A gearmotor turns the clamp of a stacking robot through a pinion below it, and must lift off upward with the pinion still on. Design the carrier between gearmotor and mast foot. The gearmotor has a 160 mm flange, a 110 mm spigot 21 mm long and four M8 threads on a 130 mm circle, the first at -12 degrees. The mast foot is a disc of 800 mm diameter; its bore of 110.05 mm, 315 mm from the disc's centre, must centre the spigot. Screw heads around the disc's centre reach out to a radius of 214 mm. The gearcase overhangs toward -57 degrees, up to 220 mm from the pinion's axis; angles count from the outward direction. At its peak the pinion's torque is 400 N m. Twelve are made a year.

The flange's own threads face down, so its screws would have to be undone from below the disc each time. So the gearmotor is first screwed to a plate on the bench, with four countersunk M8 from underneath that leave the bottom flat. The plate is then held from above by four M10 screws. These sit at (-65, ±105) and (-15, ±150) mm from the pinion's axis, clear of the gearcase, so a straight key reaches them.

At 15 mm thick, the plate leaves 6 mm of the 21 mm spigot to enter the disc. The disc alone sets the gears' distance: the plate's own bore is 110.4 mm, loose enough not to compete.

The inner edge lies 85 mm from the pinion's axis, 16 mm clear of the screw heads. The outer side narrows so that it stays on the round disc. With no fits of its own, the plate is laser cut from S355 and countersunk.

The model, in OpenSCAD:

```openscad
// Turn drive plate.

$fn = 180;

TURN_CASE_ANGLE = -57;
TURN_SPIGOT = 110;
TURN_BOLT_CIRCLE = 130;
TURN_PLATE = [[-85, 120], [-35, 170], [5, 170], [80, 40]];  // the rear half
TURN_PLATE_T = 15;
TURN_PLATE_BOLTS = [[-65, 105], [-15, 150]];  // the rear half
TURN_PLATE_CORNER = 10;
CLEARANCE_M8 = 9;
CLEARANCE_M10 = 11;
COUNTERSUNK = 2.24;  // head over thread, ISO 10642
eps = 0.01;

function polar(radius, degrees) = radius * [cos(degrees), sin(degrees)];

function bolt_circle(d, count, first) =
    [for (k = [0 : count - 1]) polar(d / 2, first + 360 * k / count)];

TURN_BOLTS = bolt_circle(TURN_BOLT_CIRCLE, 4, 45 + TURN_CASE_ANGLE);
TURN_PLATE_SPOTS = [for (p = TURN_PLATE_BOLTS, s = [-1, 1]) [p.x, s * p.y]];

outline = concat(
    TURN_PLATE,
    [for (i = [len(TURN_PLATE) - 1 : -1 : 0]) [TURN_PLATE[i].x, -TURN_PLATE[i].y]]
);

module holes(d, places) {
    for (at = places)
        translate(at) circle(d = d);
}

// A flat piece on z = 0, with its corners rounded and its holes.
module plate() {
    linear_extrude(TURN_PLATE_T)
        difference() {
            offset(r = TURN_PLATE_CORNER)
                offset(delta = -TURN_PLATE_CORNER)
                    polygon(outline);
            holes(TURN_SPIGOT + 0.4, [[0, 0]]);
            holes(CLEARANCE_M8, TURN_BOLTS);
            holes(CLEARANCE_M10, TURN_PLATE_SPOTS);
        }
}

// A 90 degree countersink that opens at z = 0 and narrows upwards.
module countersink(m) {
    translate([0, 0, -eps])
        cylinder(
            h = (COUNTERSUNK - 1) * m / 2 + eps,
            r1 = COUNTERSUNK * m / 2 + eps,
            r2 = m / 2
        );
}

difference() {
    plate();
    for (at = TURN_BOLTS)
        translate(at) countersink(8);
}
```
